Wanted: the insulating body that carries three copper commutator segments on a 1.99 mm shaft. Put z = 0 at the lower face of the segments' tabs, with the rotor core above.

The segments together form a tube of 3.4 bore and 3.8 outside, reaching down to z = −3.9. Brushes run on it, so it must stay round. Its tabs, 1 wide and 0.2 thick, turn outward at z = 0, midway between the core's arms, and are soldered lead-free. Other parts clamp the segments from outside.

The body stops on the core at z = 2.65. Around it stands a plastic collar, 4.3 bore and 5.9 outside, from z = 0.25 up, with three slots 1.4 wide in line with the tabs. Wire is wound round that collar. These slots can take the torque, which is only brush drag.

2,000,000 a year.

Soldering the tabs would soften most plastics, so the sleeve is moulded in PPS-GF40.

A tight bore under the track would swell it. So the barrel, 3.4 mm outside, slips on with a 2 mm bore, and only the last stretch above z = 1.2 grips, at 1.98 mm. That light press holds position; torque goes through three keys, 1.3 mm wide and 1.2 high, with 0.05 of play on each side in the collar's slots.

The upper body is 4.2 mm across and 2.65 long, so its end sets the commutator's distance from the core. Recesses 1.05 mm wide and 0.2 deep take the tabs and space the segments evenly. One key is 0.5 mm shorter: the mould's gate sits there, and its vestige stays clear of the wire. Chamfers of 0.2 mm lead the body into the collar and ease the bore's end.

CAD program (CadQuery, mm):

```python
"""Commutator sleeve. The commutator's body; the flange's lower face is at z = 0."""

import cadquery as cq

FIT = 0.05  # play of a stamping in its seat
LEAD_IN = 0.2  # chamfer of the mouldings that go on the shaft
SHAFT_D = 1.99  # a 2 mm motor shaft, for pressed turntables and pinions; plain from end to end
SLEEVE_BORE = SHAFT_D - 0.01  # light press fit, behind the tabs only; keys carry the torque
BARREL_BORE = SHAFT_D + 0.01  # slips on, so that the track doesn't swell
POLES = 3
CORE_MID_Z = 10.9
LAMINATIONS, LAMINATION_T = 11, 0.5
CORE_L = LAMINATIONS * LAMINATION_T
CORE_Z = CORE_MID_Z - CORE_L / 2
HUB_D = 4.8
LINER_T = 0.5
LINED = 2 * (FIT + LINER_T)
COLLAR_D = HUB_D + LINED
BARREL_D = 3.4
SEGMENT_T = 0.2
TRACK_L = 2.4
TAB_W = 1
TAB_ANGLE = 180 / POLES  # the tabs lie between the poles
FLANGE_D, FLANGE_Z = 4.2, 5.5  # the sleeve's body, which stops on the core
FLANGE_L = CORE_Z - FLANGE_Z
KEY_W, KEY_H = 1.3, 1.2  # three keys clock the commutator in the insulator's collar
KEY_SHORT = 0.5  # the key with the gate is shorter, so that no wire is wound over its vestige
RING_H = 1
CUP_H = 0.5
BARREL_L = RING_H + TRACK_L + CUP_H

key_plane = cq.Workplane("XY", origin=(0, 0, SEGMENT_T))
barrel_plane = cq.Workplane("XY", origin=(0, 0, -BARREL_L))

keys = (
    key_plane.polarArray(COLLAR_D / 2, TAB_ANGLE, 360, POLES)
    .rect(COLLAR_D / 2, KEY_W)
    .extrude(KEY_H)
    .intersect(key_plane.circle(COLLAR_D / 2).extrude(KEY_H))
    .cut(
        key_plane.center(-COLLAR_D / 2 + KEY_SHORT / 2, 0)
        .rect(KEY_SHORT, 2 * KEY_W)
        .extrude(KEY_H)
    )
)

# recesses for the tabs
recesses = (
    cq.Workplane("XY")
    .polarArray(COLLAR_D / 2, TAB_ANGLE, 360, POLES)
    .rect(COLLAR_D / 2, TAB_W + FIT)
    .extrude(SEGMENT_T)
)

sleeve = (
    cq.Workplane("XY")
    .circle(FLANGE_D / 2)
    .extrude(FLANGE_L)
    .union(keys)
    .cut(recesses)
    .union(barrel_plane.circle(BARREL_D / 2).extrude(BARREL_L + SEGMENT_T))
    .cut(barrel_plane.circle(BARREL_BORE / 2).extrude(BARREL_L + KEY_H))
    .cut(barrel_plane.circle(SLEEVE_BORE / 2).extrude(BARREL_L + FLANGE_L))
    .faces(">Z")
    .edges()
    .chamfer(LEAD_IN)
)

result = sleeve
```
